Please design the rigid oil line on the side of an excavator's arm that feeds the bucket coupler's lock. Two identical ones lie side by side, 46 mm apart. Put the datum at the inlet, with x along the line. Two clamps with 28 mm bores hold it, 630 mm apart, the first about 130 mm from the inlet. At the outlet a hose takes over at x = 1,090 mm, 110 mm to one side, and it leaves at 38° to the line.

The oil is at 25 MPa, switched on and off with every bucket change. Flow is small. Stones and branches hit it, and it's outdoors all its life. 200 a year.

The clamps fix the outside at 28 mm. I take mild steel tube with a 4 mm wall, which leaves a 20 mm bore. At 25 MPa the stress at the bore is 25 × (14² + 10²) / (14² − 10²) = 77 MPa, a third of the yield of S235. The rest of the wall is there for stones and rust.

One bend is enough. The tube runs straight for most of its length, so both clamps grip a straight stretch, and then turns 38° toward the hose. The bend has a radius of 90 mm on the centre line, a little over three diameters, which a normal bender makes without flattening the tube. It begins at about 919 mm, well past the second clamp.

Both lines are the same piece, so there is one bending set-up. The tube is painted afterwards.

Each end gets a weld-on hose connector. From a plain cut the oil would push a hose off the 20 mm bore with 25 × π × 10² = 7,900 N. The usual 24° cone connector for 28 mm tube takes a nut that is 47 mm across its corners, and the lines are only 46 mm apart. So the connectors are turned from 28 mm bar of S355, with a 12 mm bore that opens to the tube's 20 mm at the weld, two flats 24 mm apart for a second spanner, and the M24 x 1.5 end of a 16 mm heavy-series fitting (ISO 8434-1), which is rated for 40 MPa. Its nut is 35 mm across the corners. The butt weld goes through the tube's whole wall, and carries the push with 7,900 / 302 = 26 MPa.

Each connector adds 40 mm. The tube therefore starts at x = 40 mm and stops 40 mm short of the outlet, so that the hoses join at the places in the brief. The designer of the hoses is asked for M24 x 1.5 nuts to match. The connectors are welded on after bending and before painting, and their threads and sealing faces stay bare.

The part in CadQuery (millimetres):

```python
"""Arm pipe."""

import math
import cadquery as cq

PIPE_D = 28
WALL = 4
BEND_R = 90
CONNECTOR = 40  # what the hose connector that is welded to each end adds to the tube


def connector():
    """A turned hose connector; z runs from the hose's end to the weld. Its M24 x 1.5 thread is drawn plain."""
    half = [(9, 0), (11, 0), (12, 1), (12, 13.8), (10.8, 15), (10.8, 18), (14, 18), (14, CONNECTOR), (10, CONNECTOR), (10, CONNECTOR - 6),
            (6, CONNECTOR - 10), (6, 8.5), (8, 8.5), (8, 4.7)]  # the mouth is the 24 degree cone that the hose seals in
    body = cq.Workplane("XZ").polyline(half).close().revolve(360, (0, 0, 0), (0, 1, 0))
    # flats for a 24 mm spanner
    flats = cq.Workplane("XY", origin=(0, 0, 24)).pushPoints([(0, -14), (0, 14)]).box(30, 4, 12)
    return body.cut(flats)


# The hoses join at (0, 0) and (1090, -110); the tube stops a connector's length short of both
LAST_LENGTH = math.hypot(140, 110)
LAST_RUN = 1 - CONNECTOR / LAST_LENGTH  # the share of the run to the outlet that is tube
BEND_RUN = BEND_R * math.tan(math.atan2(110, 140) / 2)  # from the corner to each end of the bend
BEND_SHARE = BEND_RUN / LAST_LENGTH
# The flats face along the row of lines, so that the spanner comes in from outside
HOSE_ENDS = [cq.Plane(origin=at, xDir=(0, 0, 1), normal=way) for at, way in (((0, 0, 0), (1, 0, 0)), ((1090, -110, 0), (-140, 110, 0)))]

path = (
    cq.Workplane("XY")
    .moveTo(CONNECTOR, 0)
    .lineTo(950 - BEND_RUN, 0)
    .tangentArcPoint((950 + 140 * BEND_SHARE, -110 * BEND_SHARE), relative=False)
    .lineTo(950 + 140 * LAST_RUN, -110 * LAST_RUN)
    .wire()
)

part = (
    cq.Workplane("YZ", origin=(CONNECTOR, 0, 0))
    .circle(PIPE_D / 2)
    .circle(PIPE_D / 2 - WALL)
    .sweep(path)
)
for end in HOSE_ENDS:
    part = part.union(cq.Workplane(obj=connector().val().moved(cq.Location(end))))

result = part
```
